At the tail of a quadcopter, one video antenna or a matched pair must be held by its stem, 3.0 to 3.5 mm thick, pointing either straight back or back and up at 45°. The holder slides over two 6 mm standoffs, 20 mm apart and 25 mm long, whose ends are round for 6 mm and whose waists are a 4.5 mm hexagon. A 3 mm layer lies below it on the standoffs and a 1.45 mm layer above it, under the top plate that closes the stack. Between the standoffs, that upper layer and the plate are open to the rear, at least 11.2 mm wide. Antennas go in and out by hand with their leads attached. Storage reaches 60 °C; 300 a year are wanted.

Two sleeves on the standoffs and a 3 mm web between them carry a level and a raked socket. PETG is printed with the sleeves upright and supports under the web and the level socket.

The sleeves are 20.6 mm high, 0.05 mm more than the free height, so the top plate clamps them. Flats in the lowest 3 mm of each bore are 0.1 mm tight on the standoff's round end, above the 3 mm layer.

Each socket has a 3.7 mm bore. One 1.2 mm slit parts both into the same two jaws, and lips with gaps of 2.65 and 2.75 mm press on the stem. A 5 × 0.8 mm slot across the slit's root lets the web flex. A 1.2 mm slit admits the lead along the whole level socket. In the raked one it ends 3.5 mm behind the web's middle, and from there to the mouth the jaws' slit admits the lead. That is why the jaws' slit is 1.2 mm wide too: at 0.6 mm, a lead would go in there only if its plug passed the bore. Both leads enter from below, the raked one's through the empty level socket, so of a pair the raked antenna goes in first and comes out last.

Shared jaws have a price: with two unlike stems, the thinner one stays loose.

CAD program (CadQuery, mm):

```python
"""Video antenna holder. Two sleeves and a web with a level and a raked socket; the origin lies between the sleeves' feet."""

import math

import cadquery as cq

ARM_T = 5.0
CLAMP_T = 2.0
LONG_POST = 25.0
SHORT_POST = LONG_POST - ARM_T - CLAMP_T  # shorter standoffs elsewhere under the same top plate
LEAD_IN = 0.3  # chamfer at the mouth of a bore
PINCH = 0.05  # the layers on the standoffs stand so much over them together, and the top plate clamps them
TAIL_POST = (86.5, 10.0)
POST_D = 6.0
SLEEVE_D, SLEEVE_BORE = 8.8, POST_D + 0.3
SLEEVE_FLATS, SLEEVE_FLAT_H, SLEEVE_RAMP = POST_D - 0.1, 3.0, 0.8  # two flats in a bore spring it oval on the standoff
RAMP_GAP = 0.01  # keeps the ramps clear of the lead-in's edge
CAGE_H = SHORT_POST + PINCH
CAGE_FLOOR, CAGE_ROOM = 1.6, 15.0  # of the video transmitter's cage, whose roof is the 1.45 mm layer above the holder
CAGE_ROOF = CAGE_H - CAGE_FLOOR - CAGE_ROOM
RX_T = 3.0
MOUNT_H = LONG_POST + PINCH - RX_T - CAGE_ROOF
MOUNT_WEB_T, MOUNT_WEB_Z = 3.0, (6.4, 16.4)
TUBE_D, TUBE_BORE, TUBE_SLIT = 6.8, 3.7, 1.2  # an antenna's stem goes in the bore, and its lead through the slit
JAW_SLIT = TUBE_SLIT  # parts each socket into two sprung jaws, from the web's middle to the mouth, and admits the raked socket's lead
JAW_RELIEF = (5.0, 0.8)  # a slot across the slit's root lets the web flex between the jaws, since PETG can't stretch as TPU does
JAW_LIPS = [(10.0, 2.65), (11.0, 2.75)]  # level and raked: place along the socket, gap
JAW_LAND, JAW_RAMP = 0.6, 1.2
SLIT_REACH, SLIT_MOUTH = 3.5, 3.6
SLIT_FLAT = 0.4  # under the level socket, so that the slit's lips begin two beads wide
GUSSET_AT, GUSSET_R = (6.3, 0, 13.6), 1.2  # fills the crotch between the sockets
TUBES = [(10.0, 0.0, 16.3), (12.0, 45.0, 12.5)]  # height at the web, rise in degrees, length


def both(point):
    """A point of the right-hand side and its twin on the left."""
    return [(point[0], side * point[1]) for side in (1, -1)]


def sleeve_bore(height):
    """A bore that is pushed down a standoff, with a lead-in at the lower end and ramps onto the flats above it."""
    wall, flat = SLEEVE_BORE / 2, SLEEVE_FLATS / 2
    outside = 2 * wall - flat
    ramp_foot, ramp_top = LEAD_IN + RAMP_GAP, LEAD_IN + SLEEVE_RAMP
    bore = cq.Workplane("XY").circle(wall).extrude(height)
    for side in (1, -1):
        bore = bore.cut(
            cq.Workplane("XZ", origin=(0, wall, 0))
            .polyline([
                (side * outside, 2 * ramp_foot - ramp_top),
                (side * outside, SLEEVE_FLAT_H),
                (side * flat, SLEEVE_FLAT_H),
                (side * flat, ramp_top),
            ])
            .close()
            .extrude(2 * wall)
        )
    return bore.union(cq.Workplane(obj=cq.Solid.makeCone(wall + LEAD_IN, wall, LEAD_IN)))


sleeves = both((0, TAIL_POST[1]))
(level_z, _, level_length), (raked_z, _, _) = TUBES
sockets = [
    (cq.Plane(origin=(0, 0, z), xDir=(0, 1, 0), normal=(math.cos(math.radians(rise)), 0, math.sin(math.radians(rise)))), length)
    for z, rise, length in TUBES
]

holder = cq.Workplane("XY").pushPoints(sleeves).circle(SLEEVE_D / 2).extrude(MOUNT_H)
holder = holder.union(
    cq.Workplane("XY", origin=(0, 0, MOUNT_WEB_Z[0]))
    .box(MOUNT_WEB_T, 2 * TAIL_POST[1], MOUNT_WEB_Z[1] - MOUNT_WEB_Z[0], centered=(True, True, False))
)
for plane, length in sockets:
    holder = holder.union(cq.Workplane(plane).circle(TUBE_D / 2).extrude(length))
holder = holder.cut(
    cq.Workplane("XY", origin=(MOUNT_WEB_T / 2, 0, level_z - 1.5 * TUBE_D + SLIT_FLAT))
    .box(level_length, TUBE_D, TUBE_D, centered=(False, True, False))
)
holder = holder.union(cq.Workplane("XZ", origin=GUSSET_AT).circle(GUSSET_R).extrude(TUBE_BORE / 2, both=True))
for plane, length in sockets:
    holder = holder.cut(cq.Workplane(plane).circle(TUBE_BORE / 2).extrude(length, both=True))

for (plane, _), (along, gap) in zip(sockets, JAW_LIPS):
    lip = both((gap / 2, JAW_LAND / 2)) + both((TUBE_BORE / 2, JAW_LAND / 2 + JAW_RAMP))[::-1]
    for side in (1, -1):
        holder = holder.union(
            cq.Workplane(plane)
            .transformed(offset=(0, 0, along), rotate=(90, 0, 0))
            .polyline([(side * x, y) for x, y in lip])
            .close()
            .extrude(TUBE_BORE / 2, both=True)
        )
holder = holder.cut(cq.Workplane("XY").box(level_length, JAW_SLIT, LONG_POST, centered=(False, True, False)))
holder = holder.cut(
    cq.Workplane("XY", origin=(JAW_RELIEF[1] / 2, 0, raked_z))
    .slot2D(*JAW_RELIEF, angle=90)
    .extrude(MOUNT_H - raked_z)
)

# under the level socket, and up into the raked one
holder = holder.cut(
    cq.Workplane("XZ")
    .polyline([
        (-TUBE_D, 0),
        (level_length, 0),
        (level_length, level_z),
        (SLIT_REACH, level_z),
        (SLIT_REACH, raked_z + SLIT_REACH),
        (-TUBE_D, level_z),
    ])
    .close()
    .extrude(TUBE_SLIT / 2, both=True)
)
holder = holder.cut(
    cq.Workplane("YZ", origin=(0, 0, MOUNT_WEB_Z[0]))
    .polyline([
        (-SLIT_MOUTH / 2, 0),
        (SLIT_MOUTH / 2, 0),
        (SLIT_MOUTH / 6, SLIT_MOUTH / 3),
        (-SLIT_MOUTH / 6, SLIT_MOUTH / 3),
    ])
    .close()
    .extrude(MOUNT_WEB_T / 2, both=True)
)
for x, y in sleeves:
    holder = holder.cut(sleeve_bore(MOUNT_H).translate((x, y, 0)))

result = holder
```
